Under a robot car's circuit board hang two small gearmotors, each with a wheel on its shaft. This part holds one of them. Datum: the board's underside and the gearbox's front face, with the shaft's axis as centre line.

- Gearbox: a block 12 wide, 10 high and 9 mm long. Behind it is a round can of 12 mm with flats 10 mm apart; the motor is 24 mm long without its rear boss and tags.
- The shaft runs parallel to the board, 5.2 mm below it. A bush of 3.9 mm stands 0.6 mm out of the front face. Tape 0.2 mm thick lies between motor and board.
- The wheel's hub starts 2.15 mm ahead of the front face.
- Board: 1.6 mm thick. It has 2.2 mm holes 17 mm behind the face, 9.5 mm to each side, for 2 x 8 mm tapping screws. It also has 2 mm holes 5.3 mm behind, 7.7 mm to each side.
- Shaft torque up to 0.03 N m. The wheel is pressed on after fitting.
- The axle must be square to the car within half a degree.

I make it a cap, open toward the board, so the motor is simply pushed in and the board closes it. ABS, injection moulded, gives the close room and the pegs in one piece.

The front room is a box, 12.2 mm wide, and takes the gearbox's torque. Behind it the roof follows the rounded can, which leaves a shoulder that the gearbox's corners can't pass. That shoulder takes the push when the wheel goes on. The front wall, 1.1 mm thick after draft, ends 0.85 mm short of the hub and is slotted for the bush.

Two 1.9 mm pegs enter the 2 mm holes. Their 0.1 mm play over 15.4 mm allows 0.37° of error. The screws bite into 1.6 mm pilots in 7 mm high ears. As they tighten, two ribs under the roof crush by 0.07 mm and clamp the motor. Similar ribs on the side walls centre it, and hold it in place before fitting.

CAD program (FreeCAD, mm):

```python
"""Motor bracket, drawn upside down: z = 0 is the underside of the board (the deck), and z points down from it.

x = 0 is the gearbox's front face, and x points to the wheel.
"""

from math import radians, sqrt, tan

import FreeCAD as App
import Part
from FreeCAD import Vector

SIDES = (1, -1)  # left, right
DRAFT = 0.6  # degrees, on all mouldings
SLOPE = tan(radians(DRAFT))
LEAD_IN = 0.3
ROOT = 0.4  # radius in the mouldings' inside corners
RIB_R = 0.3  # crush ribs
MOTOR_W = 12
MOTOR_H = 10
GEARBOX_L = 9
CAN_L = 14
CAP_L = 1
BUSH_D = 3.9
MOTOR_BACK = GEARBOX_L + CAN_L + CAP_L
TAPE_T = 0.2  # stuck on the motor, it insulates it from the tracks that pass over it
BRACKET_L, BRACKET_WALL, BRACKET_PLAY, BRACKET_KNEE = 22.5, 1.2, 0.1, 7.7
EAR_BACK = 17
EAR_Y = 9.5
EAR_W = 4.8
EAR_H = 7
PEG_D = 1.9
PEG_L = 1.5
PEG_BACK = 5.3
PEG_Y = 7.7
PEG_LUG_W = 2.8
PEG_LUG_H = 2
BRACKET_GRIP = 0.07  # of each crush rib
SIDE_RIB_BACK = (0.4, 20)  # these ribs centre the front plate and the can, and keep the motor in its bracket
ROOF_RIB_PITCH = 5  # through these the screws clamp the motor on the deck
MOTOR_DROP = TAPE_T + MOTOR_H / 2  # from the deck to the shaft
BRACKET_ROOM_W, BRACKET_ROOM_H, BRACKET_FRONT = MOTOR_W + 2 * BRACKET_PLAY, TAPE_T + MOTOR_H + BRACKET_PLAY, BRACKET_PLAY + BRACKET_WALL
PILOT_D = 1.6  # for 2 mm tapping screws

X = Vector(1, 0, 0)
Z = Vector(0, 0, 1)


def tapered_box(back, front, width, height, inset_x, inset_y):
    """Box on z = 0, centred on y = 0, whose top is inset on each side."""
    y = width / 2
    box = Part.makeWedge(back, 0, -y, inset_y - y, back + inset_x,
                         front, height, y, y - inset_y, front - inset_x)
    box.rotate(Vector(0, 0, 0), X, 90)
    return box


def tapered_slot(x, pitch, width, height):
    """Drafted slot along y, with its end centres a pitch apart."""
    r = width / 2
    inset = height * SLOPE
    middle = tapered_box(x - r, x + r, pitch, height, inset, 0)
    end = Part.makeCone(r, r - inset, height, Vector(x, pitch / 2, 0), Z, 180)
    return middle.multiFuse([end, end.rotated(Vector(x, 0, 0), Z, 180)]).removeSplitter()


def top_sides(shape, z):
    """The top edges along x, left and right."""
    return [e for e in shape.Edges if abs(e.CenterOfMass.z - z) < 0.01 and abs(e.CenterOfMass.y) > 1]


room_w, room_h, front = BRACKET_ROOM_W, BRACKET_ROOM_H, BRACKET_FRONT
room_draft = room_h * SLOPE
mouth = BRACKET_PLAY + room_draft + LEAD_IN

height = room_h + BRACKET_WALL
bracket = tapered_box(-BRACKET_L, front, room_w + 2 * BRACKET_WALL, height, height * SLOPE, height * SLOPE)
bracket = bracket.makeFillet(BRACKET_WALL, top_sides(bracket, height))
bracket = bracket.fuse(tapered_slot(-EAR_BACK, 2 * EAR_Y, EAR_W, EAR_H)).removeSplitter()
bracket = bracket.fuse(tapered_slot(-PEG_BACK, 2 * PEG_Y, PEG_LUG_W, PEG_LUG_H)).removeSplitter()

# The square room of the gearbox takes the torque; its shoulder stops the motor when the wheel is pressed on
room = tapered_box(-GEARBOX_L - BRACKET_PLAY - room_draft, BRACKET_PLAY + room_draft,
                   room_w + 2 * room_draft, room_h, room_draft, room_draft)
room = room.makeFillet(ROOT, top_sides(room, room_h))
bracket = bracket.cut(room)

# lead-in round the mouth
inset = tan(radians(20))
bracket = bracket.cut(tapered_box(-MOTOR_BACK - mouth, mouth, MOTOR_W + 2 * mouth, 1, inset, inset))

seat = sqrt((room_w / 2) ** 2 - (MOTOR_H / 2) ** 2)
side = [(room_w / 2 + room_h * SLOPE, 0), (room_w / 2 + (room_h - BRACKET_KNEE) * SLOPE, BRACKET_KNEE), (seat + 1, room_h)]
points = [Vector(-GEARBOX_L, y, z) for y, z in side + [(-y, z) for y, z in side[::-1]]]
saddle = Part.Face(Part.makePolygon(points + points[:1])).extrude(Vector(GEARBOX_L - BRACKET_L, 0, 0))
saddle = saddle.makeFillet(4 * ROOT, [e for e in saddle.Edges if e.BoundBox.XLength > 1 and e.CenterOfMass.z > 0.1])
bracket = bracket.cut(saddle).removeSplitter()

# slot for the output bush
slot = BUSH_D / 2 + BRACKET_PLAY
arch = Part.Arc(Vector(0, slot, MOTOR_DROP), Vector(0, 0, MOTOR_DROP + slot), Vector(0, -slot, MOTOR_DROP)).toShape()
legs = Part.makePolygon([
    Vector(0, -slot, MOTOR_DROP),
    Vector(0, -slot - LEAD_IN, 0),
    Vector(0, slot + LEAD_IN, 0),
    Vector(0, slot, MOTOR_DROP),
])
bracket = bracket.cut(Part.Face(Part.Wire([arch] + legs.Edges)).extrude(Vector(front, 0, 0)))

roof_ribs = [
    Part.makeCylinder(RIB_R, BRACKET_L + BRACKET_PLAY,
                      Vector(-BRACKET_L, s * ROOF_RIB_PITCH / 2, TAPE_T + MOTOR_H - BRACKET_GRIP + RIB_R), X)
    for s in SIDES
]
bracket = bracket.multiFuse(roof_ribs).removeSplitter()

side_ribs = []
for back in SIDE_RIB_BACK:
    for s in SIDES:
        y = s * (MOTOR_W / 2 - BRACKET_GRIP + RIB_R)
        tip = Part.makeCone(RIB_R / 4, RIB_R, MOTOR_DROP / 3, Vector(-back, y, MOTOR_DROP / 2 - MOTOR_DROP / 3))
        rib = Part.makeCylinder(RIB_R, room_h - MOTOR_DROP / 2, Vector(-back, y, MOTOR_DROP / 2))
        side_ribs.append(tip.fuse(rib))
bracket = bracket.multiFuse(side_ribs).removeSplitter()

for s in SIDES:
    place = Vector(-EAR_BACK, s * EAR_Y, 0)
    bracket = bracket.cut(Part.makeCylinder(PILOT_D / 2, EAR_H, place))
    bracket = bracket.cut(Part.makeCone(PILOT_D / 2 + LEAD_IN, PILOT_D / 2, LEAD_IN, place))

pegs = [Part.makeCylinder(PEG_D / 2, PEG_L, Vector(-PEG_BACK, s * PEG_Y, -PEG_L)) for s in SIDES]
bracket = bracket.multiFuse(pegs).removeSplitter()
bracket = bracket.makeChamfer(LEAD_IN, [e for e in bracket.Edges if e.CenterOfMass.z < 0.01 - PEG_L])

result = bracket
Part.show(result)
```
